When a robot's shoulder overruns its range, one of two iron lugs on the arm strikes a third on the gear cover, from one side or the other. Design the cushion between them.

Take the fixing screw as datum, x and z on the cover's face. The cover's lug has corners at (−28, 16), (−4, −18), (44, −22) and (22, 16), stands 16 mm high with 3° draft, and has a well 22 mm across whose floor lies 6 mm above the cover, with an M8 thread. The screw tightens on a flanged steel sleeve: 7 long, 12 outside, flange 15 by 1.5.

The arm's hub turns at 84 mm radius about (70, 100.5), and its beam passes 21 mm above the cover. The arm's lugs reach down to 7 mm above the cover, and at the ends of the range they still stand about 16 mm from the iron of the cover's lug. The drive can push with 1,800 N m, square to the lugs' flanks at a lever of about 77 mm, so about 23 kN. Oil mist and weld dust. 600 a year.

Rubber alone cannot hold 23 kN in this space, so the iron must stop the arm and the rubber only softens the blow. That makes the part a cap over the lug, with about 10 mm of rubber on every flank. Both directions are then served by one piece.

It stands 20 mm high, which puts 4 mm over the lug and leaves 1 mm under the passing beam. The corner nearest the hub is rounded and stays over 2 mm outside its circle.

A plug of rubber, 21.6 mm across, fills the well and carries the screw. Its floor is 6.1 mm thick where the sleeve leaves 5.5, so the flange squeezes it by a tenth and the screw still tightens on steel. NBR stands the oil. It is pressed in a two-part mould, and the 3° draft inside and out lets it come off the core.

The model, in CadQuery:

```python
"""Damper. A cap on the gear cover's lug: the arm squeezes the rubber against the iron.

The origin lies on the fixing screw's axis, at the cover's face. The brief's z is y here, and z is the height above the cover.
The corners below are counted from the robot's own origin, and the screw's place is taken off them.
"""

import math
import cadquery as cq

DRAFT = 1.5
LIMITER = (8.4, 12, 15, 1.5)
DAMPER_CORNERS, DAMPER_SCREW, DAMPER = [(33, 412, 5), (70, 358, 20), (142, 352, 6), (108, 412, 8)], (80, 386), 20
DAMPER_LUG, DAMPER_LUG_HEIGHT, DAMPER_WELL = [(52, 402, 4), (76, 368, 10), (124, 364, 4), (102, 402, 4)], 16, (22, 6)  # the iron under the rubber
BUMPER_SEAT = 7


def polar(radius, angle, about=(0, 0)):
    return about[0] + radius * math.cos(math.radians(angle)), about[1] + radius * math.sin(math.radians(angle))


def heading(a, b):
    return math.degrees(math.atan2(b[1] - a[1], b[0] - a[0]))


def damper_plan(polygon):
    """The plan of a polygon with rounded corners."""
    polygon = [(u - DAMPER_SCREW[0], v - DAMPER_SCREW[1], radius) for u, v, radius in polygon]
    arcs = []
    for before, (u, v, radius), after in zip(polygon[-1:] + polygon, polygon, polygon[1:] + polygon[:1]):
        way, onward = heading(before, (u, v)), heading((u, v), after)
        bend = (onward - way + 180) % 360 - 180
        reach = radius * math.tan(math.radians(abs(bend) / 2))
        arcs.append((polar(-reach, way, (u, v)), polar(reach, onward, (u, v))))

    plan = cq.Workplane("XY").moveTo(*arcs[-1][1])
    for start, end in arcs:
        plan = plan.lineTo(*start).tangentArcPoint(end, relative=False)
    return plan.close()


def screw_well(seat_at, top):
    """The moulded hole and counterbore of a rubber block, whose floor the sleeve's flange squeezes by a tenth."""
    r, flange, floor = LIMITER[1] / 2, LIMITER[2] / 2, round(1.11 * (seat_at - LIMITER[3]), 1)
    return [(0, 0), (r, 0), (r + 0.2, floor), (flange + 0.1, floor), (flange + 0.3, top), (0, top)]


def damper_hollow():
    depth = DAMPER_LUG_HEIGHT - DAMPER_WELL[1]
    radius = DAMPER_WELL[0] / 2 - 0.2
    well = cq.Solid.makeCone(
        radius - depth * math.tan(math.radians(DRAFT)), radius, depth, pnt=cq.Vector(0, 0, DAMPER_WELL[1])
    )
    return (
        damper_plan(DAMPER_LUG)
        .extrude(DAMPER_LUG_HEIGHT, taper=3)
        .faces(">Z").edges().fillet(2)
        .cut(cq.Workplane(obj=well))
    )


screw_hole = (
    cq.Workplane("XZ", origin=(0, 0, DAMPER_WELL[1]))
    .polyline(screw_well(BUMPER_SEAT, DAMPER - DAMPER_WELL[1]))
    .close()
    .revolve(360, (0, 0), (0, 1))
)

damper = (
    damper_plan(DAMPER_CORNERS)
    .extrude(DAMPER, taper=3)
    .faces(">Z").edges().fillet(3)
    .cut(damper_hollow())
    .cut(screw_hole)
)

result = damper
```
